This plate bolts to a kart engine and carries the jackshaft beside it. Datum: jackshaft axis and engine face; x points to the crankshaft, z away from the engine.

- Crankshaft at x = 172 mm, with a 28 mm spacer turning round it.
- Engine bolts: four 5/16 in, on a 92.1 or 127 mm circle; plate level, or turned 18° or 36° one way.
- Two bearings, 34.925 × 11 mm, at z −9 to 2 and −50 to −39. A 35 mm DIN 472 ring holds the rear one.
- Chain leaving toward −x or +y: keep z 5.5 to 27.5 clear, 27 mm each side of its line.
- Cover: M6 screws along y, at (30, ±86, 0) and (159, ±77, 5).

Front bearing load is 3,660 N, rear 1,440 N. Outdoor use, low mass. 50,000 a year; dies open in one straight pull.

At this volume a die pays, and low mass points to aluminium, so the plate is die-cast A380 with 1 to 4° of draft on its walls.

The web is 5 mm thick, just under the chain's space. Stiffness comes from ribs that stand 12 mm above it and start beyond the chain's 27 mm. The engine pad is 10 mm thick and cored from behind, leaving a rim, spokes and bolt bosses.

Three holes in each quarter of both circles give the three mounting angles. On the smaller circle the 9 mm holes are 14.4 mm apart, which leaves 5.4 mm of metal between them.

Both bearings sit in one 34.91 mm bore, cut in one holding so that they line up. A 29 mm lip stops the front bearing, and the ring groove holds the rear one. The boss is 46 mm across at the plate, with 4.5 to 5.5 mm of wall round the bore, and six gussets spreading its load into the web. The M6 holes are drilled in from the sides, so the die needs no side cores. Three are 12 mm deep with 9 mm of thread. At that depth the one at (159, −77) would break 2 mm into an engine bolt hole on the 127 mm circle, so it is 8 mm deep with 6 mm of thread, which leaves 1.2 mm of metal between the two; its screw may reach in no more than 6 mm.

The model, in CadQuery:

```python
"""Backplate."""

import cadquery as cq
from math import acos, asin, cos, degrees, dist, radians, sin, tan

bolt_circles, bolt_hole = (92.1, 127), 9  # SAE J609 engine flanges A and B, 5/16 in bolts
bearing_w = 11
seat_d = 34.91
centres = 172  # the crankshaft stands in the middle of the engine flange
big_r, small_r, crank_hole = 84, 72, 54
web, pad, pad_r, draft_angle = 5, 10, 74, 2
side_angle = degrees(asin((big_r - small_r) / centres))
tilt = 18  # the plate mounts level, or tilted by one or two such steps
hole_angles = [group + step * tilt for group in range(-27, 333, 90) for step in (-1, 0, 1)]
pad_corners, pad_knee = (226, 135), (128, -60)
wall, bolt_boss = 3.5, 13.5  # behind the pad
rib_top, rib_w, rib_pitch, ribs, first_rib, rib_start = 17, 5.2, 11, 5, -47, 38
slant_ribs = [(138, 75), (156, 42)]  # where each meets the pad, and its length
lug_w, lug_h, lug_tap, lug_thread, lug_drill = 16, 10, 6, 9, 12
lugs = [(30, 86, web - lug_h / 2), (159, 77, lug_h / 2)]  # for the cover's M6 screws: the middle of each face
short_thread, short_drill = 6, 8  # at (159, -77), where an engine bolt's hole lies behind
boss_d, boss_end, lip_d, seat_z = 46, -55, 29, 2
spacer_l = 30
clip_groove, clip_groove_w = 37, 1.6  # DIN 472 35
rear_z = seat_z - 2 * bearing_w - spacer_l


def polar(r, angle, centre=(0, 0)):
    return centre[0] + r * cos(radians(angle)), centre[1] + r * sin(radians(angle))


def turned(*points):
    """A solid of revolution about z through (r, z) points."""
    return cq.Workplane("XZ").polyline(points).close().revolve(360, (0, 0, 0), (0, 1, 0))


def drafted(profile, start, end, taper=draft_angle, edge=0):
    """A profile that stands at one height and narrows toward the other, where its edge may be rounded.

    The profile is a function that gives its wires, drawn smaller by an inset."""
    inset = abs(end - start) * tan(radians(taper))
    solids = []
    for base, tip in zip(profile(0), profile(inset)):
        loft = cq.Solid.makeLoft([base.translate((0, 0, start)), tip.translate((0, 0, end))], True)
        solid = cq.Workplane(obj=loft)
        if edge:
            solid = solid.faces(">Z" if end > start else "<Z").edges().fillet(edge)
        solids.append(solid.val())
    return cq.Workplane().newObject(solids)


def slot(centre, length, width, angle=0):
    """A slot's wire, from the distance between the centres of its ends."""
    return cq.Workplane(origin=(centre[0], centre[1], 0)).slot2D(length + width, width, angle).val()


def outline(inset):
    big, small = big_r - inset, small_r - inset
    a, b = polar(big, 90 - side_angle), polar(small, 90 - side_angle, (centres, 0))
    wire = (
        cq.Workplane()
        .moveTo(*a)
        .lineTo(*b)
        .threePointArc((centres + small, 0), (b[0], -b[1]))
        .lineTo(a[0], -a[1])
        .threePointArc((-big, 0), a)
        .close()
        .val()
    )
    return [wire]


def engine_pad(inset):
    """The pad, running out past the plate's outline."""
    r = pad_r - inset
    near_y = polar(pad_r, pad_corners[0])[1] - inset
    near = (centres - (r**2 - near_y**2) ** 0.5, near_y)
    # the upper edge runs out at 30 degrees, so its normal stands at 120
    edge_distance = pad_r * cos(radians(pad_corners[1] - 120)) - inset
    far = polar(r, 120 + degrees(acos(edge_distance / r)), (centres, 0))
    knee = (pad_knee[0] + inset * tan(radians(25 / 2)), pad_knee[1] + inset)
    near_out, far_out = polar(150, -25, knee), polar(150, 30, far)
    wire = (
        cq.Workplane()
        .moveTo(*near)
        .lineTo(rib_start + inset, near_y)
        .lineTo(rib_start + inset, knee[1])
        .lineTo(*knee)
        .lineTo(*near_out)
        .lineTo(2 * centres, 0)
        .lineTo(*far_out)
        .lineTo(*far)
        .threePointArc((centres - r, 0), near)
        .close()
        .val()
    )
    sketch = (
        cq.Sketch()
        .face(wire)
        .vertices("<X")
        .fillet(2 - inset)
        .reset()
        .vertices(cq.selectors.NearestToPointSelector((knee[0], knee[1], 0)))
        .fillet(30 + inset)
        .reset()
    )
    return [face.outerWire() for face in sketch]


def rib_plan(inset):
    width, wires = rib_w - 2 * inset, []
    for y in (first_rib + k * rib_pitch for k in range(ribs)):
        end = centres - (pad_r**2 - y**2) ** 0.5 - 0.5
        wires.append(slot(((rib_start + end) / 2, y), end - rib_start, width))
    for angle, length in slant_ribs:
        end = polar(pad_r + 1, angle, (centres, 0))
        wires.append(slot(polar(-length / 2, 30, end), length, width, 30))
    return wires


def coring(inset):
    """Behind the pad, between its rim, bosses and spokes."""
    boss, r = bolt_boss / 2 + inset, bolt_circles[0] / 2
    inner_holes = [polar(r, angle) for angle in hole_angles]
    outer_holes = [polar(bolt_circles[1] / 2, angle) for angle in hole_angles]
    arc_slot = (
        cq.Workplane()
        .moveTo(*polar(r + boss, -tilt))
        .threePointArc((r + boss, 0), polar(r + boss, tilt))
        .threePointArc(polar(boss, tilt + 90, polar(r, tilt)), polar(r - boss, tilt))
        .threePointArc((r - boss, 0), polar(r - boss, -tilt))
        .threePointArc(polar(boss, -tilt - 90, polar(r, -tilt)), polar(r + boss, -tilt))
        .close()
        .val()
    )
    spokes = [cq.Location((0, 0, 0), (0, 0, 1), angle) for angle in hole_angles[1::3]]
    sketch = (
        cq.Sketch()
        .circle(small_r - wall - inset)
        .circle(crank_hole / 2 + wall + inset, mode="s")
        .push(outer_holes + [(lugs[1][0] - centres, small_r - wall)])
        .circle(boss, mode="s")
        .reset()
        .push(spokes)
        .face(arc_slot, mode="s")
        .reset()
        .push(spokes[:2])  # each spans the whole flange
        .rect(2 * small_r, wall + 2 * inset, mode="s")
        .reset()
        .clean()
    )
    wires = []
    for face in sorted(sketch, key=lambda face: face.Center().x):
        # the round ends of the slots run smoothly into their sides
        corners = [v for v in face.Vertices() if all(dist(v.toTuple()[:2], hole) > boss + 0.01 for hole in inner_holes)]
        wires.append(face.fillet2D(1.3 - inset, corners).outerWire())
    return wires


def lug(inset):
    sketch = cq.Sketch().rect(lug_w - 2 * inset, 16 - 2 * inset).vertices().fillet(1.5 - inset).reset()
    return [face.outerWire() for face in sketch]


def gusset(inset):
    return [slot((42, 0), 42, 5 - 2 * inset)]


def plate_casting():
    plate = drafted(outline, 0, web, edge=0.8).union(drafted(rib_plan, web, rib_top, 3, 0.8))
    web_face = plate.faces("|Z").filter(lambda face: abs(face.Center().z - web) < 0.01).val()
    plate = plate.newObject([e for w in web_face.innerWires() for e in w.Edges()]).fillet(1)

    pad_solid = drafted(engine_pad, 0, pad).intersect(drafted(outline, 0, pad))
    plate = plate.union(pad_solid.faces(">Z").edges().fillet(0.8))

    for side in (1, -1):
        for x, y, z in lugs:
            for end in (z - lug_h / 2, z + lug_h / 2):
                if end:
                    plate = plate.union(drafted(lug, 0, end, edge=0.8).translate((x, side * (y - 8), 0)))

    plate = plate.union(
        turned((0, boss_end), (boss_d / 2 - 1, boss_end), (boss_d / 2, -1.5), (boss_d / 2 + 1.5, 0), (0, 0))
    )
    gusset_solid = drafted(gusset, 0, -22).intersect(turned((0, 0), (64, 0), (20, -21), (0, -21)))
    for angle in range(0, 360, 60):
        plate = plate.union(gusset_solid.rotate((0, 0, 0), (0, 0, 1), angle))

    plate = plate.cut(drafted(coring, 0, pad - 4, 4, 0.8).translate((centres, 0, 0)))
    crank = turned((0, 0), (crank_hole / 2, 0), (crank_hole / 2 + 0.6, pad), (0, pad))
    return plate.cut(crank.translate((centres, 0, 0)))


plate = plate_casting()

seat, groove = seat_d / 2, clip_groove / 2
plate = plate.cut(
    turned(
        (0, boss_end),
        (seat + 0.6, boss_end),
        (seat, boss_end + 0.6),
        (seat, rear_z - clip_groove_w),
        (groove, rear_z - clip_groove_w),
        (groove, rear_z),
        (seat, rear_z),
        (seat, seat_z),
        (lip_d / 2, seat_z),
        (lip_d / 2, web),
        (0, web),
    )
)

plate = (
    plate.copyWorkplane(cq.Workplane("XY", origin=(centres, 0, pad)))
    .pushPoints([polar(circle / 2, angle) for circle in bolt_circles for angle in hole_angles])
    .cskHole(bolt_hole, bolt_hole + 2.4, 90)
)

tap, core = lug_tap / 2, lug_tap / 2 - 0.5
for side in (1, -1):
    for x, y, z in lugs:
        short = side < 0 and x == lugs[1][0]
        thread, drill = (short_thread, short_drill) if short else (lug_thread, lug_drill)
        hole = turned(
            (0, 0.5),
            (tap + 1, 0.5),
            (tap, -0.5),
            (tap, -thread),
            (core, -thread),
            (core, -drill),
            (0, -drill - 1.5),
        )
        plate = plate.cut(hole.rotate((0, 0, 0), (1, 0, 0), -90 * side).translate((x, side * y, z)))

result = plate
```
